The output shaft of a steering servo carries 0.25 N m at stall and up to 0.9 N m in a kerb blow; 100,000 are made a year. Heights start at its lower end. A fixed 4.4 mm boss enters to 1.7 mm. A nylon slide, 2.5 x 3.5 mm, sits from 1.8 to 3.8 mm and turns a sensor; it must grip lengthwise, float 0.15 mm sideways and have room for a 0.5 mm gate mark on either side. A 12-tooth pinion of module 0.4, 8.2 mm away, drives the shaft at 29:12 between 1.4 and 5.0 mm. Above it, from 5.0 to 7.0 mm, a wheel on the same axis comes within 2.63 mm of the shaft's centre. A bush of 5.0 mm bore spans 7.7 to 9.8 mm and takes upward thrust. From 10.8 to 14.0 mm an arm needs a 25-tooth, 4.9 mm spline and an M2.5 screw. Case ribs, from 5.2 mm up and 3.6 mm off the axis, stop it 90 degrees each way.

Teeth, spline, stop and sockets all share one torque path, so I make them one piece of 42CrMo4 by metal injection moulding. It is hardened, then tempered to 34 HRC to keep the M2.5 thread tough. The journal, 4.97 mm, and the lower bore, 4.45 mm, are ground in line afterwards, since both ends are bearings.

The wheel is 3.1 mm high and cored 2 mm deep from below, which leaves a rim and a web. Above it the shaft is only 5.07 mm across, to clear the passing wheel by 0.1 mm. The thrust shoulder under the bush is therefore a fan on the far side, and the 1.6 mm stop rib grows out of it to a 4.9 mm radius.

The slide's pocket is 0.02 mm tight at each end and has a relief on both sides for the gate mark. At the spline's root, 4.4 mm across around the thread, 0.9 N m gives about 60 MPa of shear, so the hollow shaft is strong enough.

The part in FreeCAD (millimetres):

```python
"""Output gear, built upward from z = 0 at its lower end.

Constants that end in _Z are heights in the servo, from the outer face of the case's bottom cover; OUTPUT_Z is the gear's lower end there."""

import FreeCAD as App
import Part
from FreeCAD import Vector
from math import acos, cos, degrees, pi, radians, sin, tan

DRAFT = 0.6
SLOPE = tan(radians(DRAFT))
PLAY = 0.05  # a side, at spigots and in pockets
LEAD_IN = 0.3
EDGE_R = 0.2
MESH_4 = (0.4, 12, 29)
SHIFT, PRESSURE = 0.35, 20  # pinions are shifted out and wheels in
WHEEL_THINNING = 0.04  # mm off a wheel's teeth: room for the scatter of the moulded centres
WHEEL_ADDENDUM = 0.9  # x module: the wheels' tips stay out of the small pinions' roots
GRIND_STOCK = 0.05  # a side, on the output gear's journal and bore, which are ground after hardening
GEAR_FLOAT = 0.2  # end play of each column of gears; wheels that pass stay 0.2 apart at either end of it
OUTPUT_Z, OUTPUT_HUB_D, OUTPUT_HUB_H, WHEEL4_H = 19.7, 6.0, 1.4, 3.1
CORING_D = 8.2
WHEEL4_CORING = 2.0
THRUST_R, THRUST_ANGLE = 3.3, 55
JOURNAL_D, SPLINE_Z, SPLINE_TOP_Z = 4.97, 30.5, 33.7
SPLINE_TEETH = 25
SPLINE_D = 4.9
SPLINE_ROOT_D = 4.4
STOP_W = 1.6
STOP_R = 4.9
BUSH_Z = 27.4
THRUST_Z = BUSH_Z - GEAR_FLOAT + PLAY
TRUNNION_D, TRUNNION_Z, TRUNNION_PLAY = 4.4, 21.4, 0.05  # carries the lower end of the output gear
DRIVE_W, DRIVE_L, DRIVE_H, DRIVE_R = 2.5, 3.5, 2.0, 0.5
DRIVE_GRIP, DRIVE_FLOAT = 0.02, 0.15  # a side: tight across the shaft's flats and its own ends, free along them
VESTIGE, RELIEF_W = 0.5, 1.6  # the most that the drive's gate stands proud, and the width of its relief in the output gear
DRIVE_Z = TRUNNION_Z + 2 * PLAY
HORN_SCREW_D = 2.5
TAP_DRILL, TAP_HOLE_DEPTH, TAP_DEPTH = 2.05, 6.5, 4.8


def peg(d, z0, z1, draft=DRAFT):
    """A round boss or hole, d across at z0, that narrows toward z1 by its draft."""
    high = abs(z1 - z0)
    base, axis = Vector(0, 0, z0), Vector(0, 0, 1 if z1 > z0 else -1)
    if draft:
        return Part.makeCone(d / 2, d / 2 - high * tan(radians(draft)), high, base, axis)
    return Part.makeCylinder(d / 2, high, base, axis)


def mouth(d, z, size=LEAD_IN):
    """The lead-in of a hole of d that starts at z and goes up."""
    return peg(d + 2 * size, z, z + 1.5 * size, 45)


def rib(length, width, z0, z1, x=0, y=0):
    """A rectangular rib, length x width at z0, that narrows toward z1 by its draft."""
    outlines = []
    for z, inset in ((z0, 0), (z1, abs(z1 - z0) * SLOPE)):
        a, b = length / 2 - inset, width / 2 - inset
        corners = [(-a, -b), (a, -b), (a, b), (-a, b), (-a, -b)]
        outlines.append(Part.makePolygon([Vector(x + u, y + v, z) for u, v in corners]))
    return Part.makeLoft(outlines, True, True)


def rounded_block(length, width, r, z0, z1):
    """A block centred on the axis, with its upright edges rounded."""
    block = Part.makeBox(length, width, z1 - z0, Vector(-length / 2, -width / 2, z0))
    upright = [e for e in block.Edges if abs(e.Vertexes[0].Z - e.Vertexes[1].Z) > 0.01]
    return block.makeFillet(r, upright)


def polar(r, angle, z):
    return Vector(r * cos(radians(angle)), r * sin(radians(angle)), z)


def sector(r, half, z):
    """A sector about -X, half degrees to each side."""
    centre = Vector(0, 0, z)
    start, middle, end = (polar(r, 180 + turn, z) for turn in (-half, 0, half))
    return Part.Wire([
        Part.makeLine(centre, start),
        Part.Arc(start, middle, end).toShape(),
        Part.makeLine(end, centre),
    ])


def involute(module, count, shift, z, addendum, backlash):
    """The outline of a spur gear at height z, with round roots and one tooth on +X."""
    pitch = module * count / 2
    base, tip, root = pitch * cos(radians(PRESSURE)), pitch + module * (addendum + shift), pitch - module * (1.25 - shift)
    foot = root + 0.22 * module

    def half(r):
        lean, pressure = acos(min(base / r, 1)), radians(PRESSURE)
        return degrees((pi / 2 + 2 * shift * tan(pressure) - backlash) / count + tan(pressure) - pressure - tan(lean) + lean)

    flank, step = [foot, (foot + tip) / 2, tip], 360 / count
    edges = []
    for turn in (k * step for k in range(count)):
        arcs = [
            [polar(r, turn - half(r), z) for r in flank],
            [polar(tip, turn + side * half(tip), z) for side in (-1, 0, 1)],
            [polar(r, turn + half(r), z) for r in flank[::-1]],
            [polar(foot, turn + half(foot), z), polar(root, turn + step / 2, z), polar(foot, turn + step - half(foot), z)],
        ]
        edges += [Part.Arc(*points).toShape() for points in arcs]
    return Part.Face(Part.Wire(edges))


def wheel(mesh, z):
    return involute(mesh[0], mesh[2], -SHIFT, z, WHEEL_ADDENDUM, WHEEL_THINNING / mesh[0])


def serration(z, grow=0.0):
    """The outline of the output spline at height z."""
    step = 360 / SPLINE_TEETH
    tooth = [(SPLINE_ROOT_D, -0.4), (SPLINE_D, -0.12), (SPLINE_D, 0.12), (SPLINE_ROOT_D, 0.4)]
    points = [polar(d / 2 + grow, (k + share) * step, z) for k in range(SPLINE_TEETH) for d, share in tooth]
    return Part.makePolygon(points + points[:1])


face, neck, top, seat = OUTPUT_HUB_H + WHEEL4_H, SPLINE_Z - OUTPUT_Z, SPLINE_TOP_Z - OUTPUT_Z, TRUNNION_Z + PLAY - OUTPUT_Z
gear = wheel(MESH_4, OUTPUT_HUB_H).extrude(Vector(0, 0, WHEEL4_H))

# The hub, and the ring between it and the wheel's rim, cored up to the web
web = OUTPUT_HUB_H + WHEEL4_CORING
gear = gear.cut(peg(CORING_D, OUTPUT_HUB_H, web, draft=2))
gear = gear.fuse(peg(OUTPUT_HUB_D + 2 * WHEEL4_CORING * SLOPE, web, 0))
gear = gear.makeFillet(EDGE_R, [e for e in gear.Edges if isinstance(e.Curve, Part.Circle) and abs(e.CenterOfMass.z - web) < 0.01])

shoulder = THRUST_Z - OUTPUT_Z
journal = peg(JOURNAL_D + 2 * GRIND_STOCK, face, shoulder, draft=0)
bearing = peg(JOURNAL_D, shoulder, neck, draft=0)
spline = Part.makeLoft([serration(neck), serration(top, -(top - neck) * 2 * SLOPE)], True, True)

# The stop rib, and the shoulder under the bush, which is cut away where the third wheel passes
thrust = Part.makeLoft([sector(THRUST_R, THRUST_ANGLE + 1, face), sector(THRUST_R - PLAY, THRUST_ANGLE, shoulder)], True, True)
stop = rib(STOP_R, STOP_W, face, shoulder, x=-STOP_R / 2)
gear = gear.fuse([journal, bearing, spline, thrust, stop]).removeSplitter()

# Bore for the trunnion, pocket for the potentiometer's drive with a relief for its gate either way round, thread for the horn screw
pocket_top = DRIVE_Z + DRIVE_H - OUTPUT_Z
pocket = rounded_block(DRIVE_W + 2 * DRIVE_FLOAT, DRIVE_L - 2 * DRIVE_GRIP, DRIVE_R, seat, pocket_top)
relief = rounded_block(DRIVE_W + 2 * (DRIVE_FLOAT + VESTIGE), RELIEF_W, DRIVE_R, seat, pocket_top)
gear = gear.cut([
    peg(TRUNNION_D + TRUNNION_PLAY, 0, seat, draft=0),
    mouth(TRUNNION_D + TRUNNION_PLAY, 0),
    pocket.fuse(relief).removeSplitter(),
    peg(HORN_SCREW_D, top, top - TAP_DEPTH, draft=0),
    peg(TAP_DRILL, top, top - TAP_HOLE_DEPTH, draft=0),
    peg(TAP_DRILL, top - TAP_HOLE_DEPTH, top - TAP_HOLE_DEPTH - 0.6, draft=59),
])

result = gear.removeSplitter()
Part.show(result)
```
